We need the piece between the robot's tool face and a 5 kg scanner. Origin at the tool face's centre, z toward the scanner, y toward the face's dowel hole.

The robot side is ISO 9409-1-50-4-M6; the wrist behind it is Ø75. The scanner's beam has a flat round foot, Ø110, with a Ø30 bore 3.5 mm deep in its middle, a slot along x for a 5 mm dowel at (-42, 0), and four M5 threads on a 94 mm circle at 65°, 130°, 290° and 355°. The foot lies 2 mm inside the scanner's sheet-metal skin, behind a Ø111 window. A cable bracket is screwed on from the wrist side with two M4 at (±7, 46).

The scanner should come off without disturbing the robot joint, and go back in the same position. Peak torque is 28 N m. 100 a year.

A flat disc is enough, turned from 6061 and drilled. At Ø110 it passes the window and meets the beam's foot metal to metal over its full width.

Its thickness comes from the M6 screws. Their heads must sink below the scanner's face, so they lie in wells 6.5 mm deep; with 3.5 mm left under them, the disc is 10 mm thick.

The scanner's M5 screws come from the wrist side. On a 94 mm circle their heads stay about 5 mm outside the Ø75 wrist, so a driver reaches them and the disc stays on the robot. At 28 N m each takes 28 / (4 × 0.047) = 149 N.

For position, a 4 mm high pilot enters the robot's 31.5 mm recess and a 3 mm spigot the beam's bore, both with 0.04 mm of play. Pressed dowels, 6 mm toward the robot and 5 mm toward the beam, fix the angle. The uneven screw angles allow only one way round.

CAD program (CadQuery, mm):

```python
"""Scanner adapter. It mates with ISO 9409-1-50-4-M6, and meets the beam metal to metal through the sleeve's window."""

import math
import cadquery as cq

CLEARANCE = {3: 3.4, 4: 4.5, 5: 5.5, 6: 6.6, 8: 9}
LEAD_IN = 0.5
SLIP = 0.04  # play of a pilot, taken off the shaft
TOOL_PCD = 50
TOOL_RECESS = 31.5
TOOL_PIN = 6
ADAPTER_D, ADAPTER_T, ADAPTER_PCD, ADAPTER_PILOT, ADAPTER_WELL = 110, 10, 94, 4, (11, 6.5)
ADAPTER_ANGLES = (65, 130, 290, 355)  # they fit one way only, and a straight driver passes the wrist to each
BEAM_PILOT = (30, 3)
BEAM_PIN = 5
BEAM_PIN_X = -42
GRIP_BOLTS = [(-7, 46), (7, 46)]


def polar(radius, angle):
    return radius * math.cos(math.radians(angle)), radius * math.sin(math.radians(angle))


top = cq.Workplane("XY", origin=(0, 0, ADAPTER_T))

plate = cq.Workplane("XY").circle(ADAPTER_D / 2).extrude(ADAPTER_T).edges("%CIRCLE").chamfer(LEAD_IN)
tool_pilot = (
    cq.Workplane("XY")
    .circle((TOOL_RECESS - SLIP) / 2)
    .extrude(-ADAPTER_PILOT)
    .faces("<Z")
    .edges()
    .chamfer(LEAD_IN)
)
beam_pilot = (
    top.circle((BEAM_PILOT[0] - SLIP) / 2)
    .extrude(BEAM_PILOT[1])
    .faces(">Z")
    .edges()
    .chamfer(LEAD_IN)
)

result = (
    plate.union(tool_pilot)
    .union(beam_pilot)
    .copyWorkplane(top)
    .polarArray(TOOL_PCD / 2, 45, 360, 4)
    .cboreHole(CLEARANCE[6], *ADAPTER_WELL, depth=ADAPTER_T)
    .pushPoints([polar(ADAPTER_PCD / 2, angle) for angle in ADAPTER_ANGLES])
    .hole(CLEARANCE[5], ADAPTER_T)
    .pushPoints([(BEAM_PIN_X, 0)])
    .hole(BEAM_PIN, ADAPTER_T)
    .pushPoints([(0, TOOL_PCD / 2)])
    .hole(TOOL_PIN, ADAPTER_T)
    .pushPoints(GRIP_BOLTS)
    .hole(4, ADAPTER_T)
)
```
